Design the outermost of three nested shafts in a robot's forearm. It takes the fourth axis's drive from a gear at the elbow to a reducer at the front. Positions run rearward from its front end.

- Reducer: involute splined bore, module 1, 57 teeth, 20° pressure angle, engaged over 0 to 22 mm.
- Two 6012 bearings (60 x 95 x 18), at 44 to 62 and 718 to 736 mm.
- Two lip seals for a 65 mm shaft, just inboard of the bearings.
- Gear: the same spline, 736 to 764 mm, slid on from the rear and held endways.
- Inside runs a 38 mm shaft. Its bearing, 47 mm outside and 7 wide, sits at 757 to 764 mm, with a 47 mm seal behind it. Overall length is at most 773 mm.
- Torque 45 N m at peak, speed 1,600 rpm.
- 3,000 a year.

Strength doesn't size this shaft; what goes through it and over it does. A 42 mm bore leaves 2 mm round the inner shaft. Even at the hob's run-out, 54.2 mm outside, 45 N m gives only about 2 MPa.

I turn it from bright 42CrMo4 tube, which saves boring 772 mm of solid bar. The diameters rise from each end toward the middle: 59 over the splines, 60.01 at the bearings, 65 at the seals and 66 between. Every bearing and seal can then slide on from its own end. Small cones lead the seals' lips up onto their bands. The bands run at 5.4 m/s, too fast for a lip on soft steel, so they are induction-hardened to about 55 HRC and then plunge-ground. The heat can warp the bearing seats beside them, so those are ground afterwards too.

The cones leave too little shoulder for a bearing to sit on directly. Its flat ends at 62.6 mm diameter, where a 6012 wants about 66, and the bearing's own rounded corner reaches at least 62.2, so 0.2 mm or less would be left to bear on. Both shoulders therefore stand 2 mm inboard of their bearings, at 64 and 716 mm, and a flat steel ring, 60.1 x 70 x 2 mm, fills each gap. It rests on 1.2 mm of shoulder and gives the bearing a flat face out to 70 mm. I ask the forearm's designer to add the two rings, which slide on after the seals and before the bearings.

The front bearing and its ring lie between a shoulder and a circlip groove. At the rear, a second groove holds the gear against the bearing's inner ring. The rear bore opens to 46.99 mm for 15 mm, which takes the inner bearing and its seal in one seat.

CAD program (FreeCAD, mm):

```python
"""J4 drive shaft. z runs rearward and the front end is at z = 278, so take 278 off to get positions from that end."""

import math

import FreeCAD as App
import Part
from FreeCAD import Vector


class Round:
    """A turned piece along z from start: steps of (diameter, up to z), outside and inside; cones are (z, radial height) of lead-ins for a seal's lip."""

    def __init__(self, start, outside, inside, cones):
        self.start = start
        self.outside = outside
        self.inside = inside
        self.cones = cones


def polar(r, angle):
    return Vector(r * math.cos(math.radians(angle)), r * math.sin(math.radians(angle)), 0)


BEARINGS = {6807: (35, 47, 7), 6012: (60, 95, 18)}  # ISO 15
TIGHT = 0.01
JOURNAL = {code: sizes[0] + TIGHT for code, sizes in BEARINGS.items()}
HOUSING = {code: sizes[1] - TIGHT for code, sizes in BEARINGS.items()}
J4_SEAL = (65, 85, 10)  # DIN 3760 A
GROOVE_WIDTH = 4
CHAMFER = 0.5
SPLINE_PLAY = 0.02  # involute splines of module 1, a push fit on their flanks
SPLINE = {"J4": 57}  # teeth
MAJOR = {name: z + 2 for name, z in SPLINE.items()}
RELIEF = {name: z - 2.8 for name, z in SPLINE.items()}  # where the hob runs out
# A flat ring, 60.1 x 70 x 2, goes between each bearing and its shoulder, at 340 to 342 and 994 to 996.
# The two seal bands are induction-hardened to about 55 HRC, then ground.
J4_SHAFT = Round(278, [(MAJOR["J4"], 300), (RELIEF["J4"], 312), (JOURNAL[6012], 319.85), (57, 322), (JOURNAL[6012], 342), (J4_SEAL[0], 362), (66, 974),
                       (J4_SEAL[0], 994), (JOURNAL[6012], 1014), (RELIEF["J4"], 1025), (MAJOR["J4"], 1042), (55, 1044.15), (MAJOR["J4"], 1050)],
                 [(42, 1035), (HOUSING[6807], 1050)], [(342, 1.2), (994, 1.2)])


def turned(profile):
    """Revolves a profile of (radius, level) about the z axis."""
    points = [Vector(r, 0, level) for r, level in profile]
    face = Part.Face(Part.makePolygon(points + points[:1]))
    return face.revolve(Vector(0, 0, 0), Vector(0, 0, 1), 360)


def steps(blank, inside=False):
    """One side of a turned piece as (radius, z); every edge is chamfered but those of grooves and of steps up to 0.5 mm high."""
    rows, sign, points = blank.inside if inside else blank.outside, -1 if inside else 1, []
    ends = [blank.start] + [z for d, z in rows]
    for k, (d, z) in enumerate(rows):
        for other, level, inward in ((k - 1, ends[k], 1), (k + 1, z, -1)):
            end = not 0 <= other < len(rows)
            edge = end or sign * (d - rows[other][0]) > 2 * CHAMFER and ends[other + 1] - ends[other] > GROOVE_WIDTH
            cone = 0 if inside else dict(blank.cones).get(level, 0)
            across, lengthwise = (cone, 3 * cone) if cone else (CHAMFER, CHAMFER)
            points += [(d / 2 - sign * across, level), (d / 2, level + inward * lengthwise)][::inward] if edge else [(d / 2, level)]
    return points


def stepped(blank):
    return turned(steps(blank) + steps(blank, inside=True)[::-1])


def flank(m, z, backlash, tip=1.0, chords=2):
    """One flank of a hobbed tooth gap as (radius, degrees from the gap's middle): root, top of the fillet, then the involute."""
    pitch_r, alpha = m * z / 2, math.radians(20)
    base, root = pitch_r * math.cos(alpha), pitch_r - 1.25 * m

    def gap(r):
        roll = math.acos(min(base / r, 1))
        return math.degrees((math.pi * m / 2 + backlash) / (2 * pitch_r) + math.tan(roll) - roll - math.tan(alpha) + alpha)

    foot, top = root + 0.35 * m, pitch_r + tip * m
    start = max(foot, base)
    involute = [(r, gap(r)) for r in (start + (top - start) * k / chords for k in range(chords + 1))]
    return [(root, gap(foot) - math.degrees((0.27 if z < 80 else 0.19) * m / root))] + [(foot, gap(foot))] * (foot < base) + involute


def toothed(m, z, backlash, tip=1.0):
    """The outline of involute teeth, with a gap on +x."""
    side, pitch = flank(m, z, backlash, tip), 360 / z
    up, down = [polar(r, a) for r, a in side], [polar(r, pitch - a) for r, a in side]
    edges = Part.makePolygon(up[:-2]).Edges
    edges.append(Part.Arc(up[-3], up[-2], up[-1]).toShape())
    edges.append(Part.makeLine(up[-1], down[-1]))
    edges.append(Part.Arc(down[-1], down[-2], down[-3]).toShape())
    edges += Part.makePolygon(down[-3::-1]).Edges
    edges.append(Part.makeLine(down[0], polar(side[0][0], pitch + side[0][1])))
    return Part.Wire([edge.rotated(Vector(0, 0, 0), Vector(0, 0, 1), k * pitch) for k in range(z) for edge in edges])


def hob(m, z, start, end, backlash):
    """The metal between the teeth, from start to end."""
    rim = Part.Wire(Part.makeCircle(m * (z + 3) / 2))
    gaps = Part.makeFace([rim, toothed(m, z, backlash, 1.1)], "Part::FaceMakerBullseye")
    return gaps.translated(Vector(0, 0, start)).extrude(Vector(0, 0, end - start))


def splines(name, start, end):
    return hob(1, SPLINE[name], start, end, SPLINE_PLAY)


def tooth_span(blank, d):
    """Where the blank has that diameter: one (start, end) for each toothed length, circlip grooves included."""
    spans = []
    for start, (size, end) in zip([blank.start] + [z for _, z in blank.outside], blank.outside):
        if size == d and spans and start - spans[-1][1] < GROOVE_WIDTH:
            spans[-1] = (spans[-1][0], end)
        elif size == d:
            spans.append((start, end))
    return spans


def shaft(blank, front, rear):
    """A shaft with a spline at each end."""
    part = stepped(blank)
    part = part.cut(splines(front, *tooth_span(blank, MAJOR[front])[0]))
    part = part.cut(splines(rear, *tooth_span(blank, MAJOR[rear])[-1]))
    return part.removeSplitter()


result = shaft(J4_SHAFT, "J4", "J4")
Part.show(result)
```
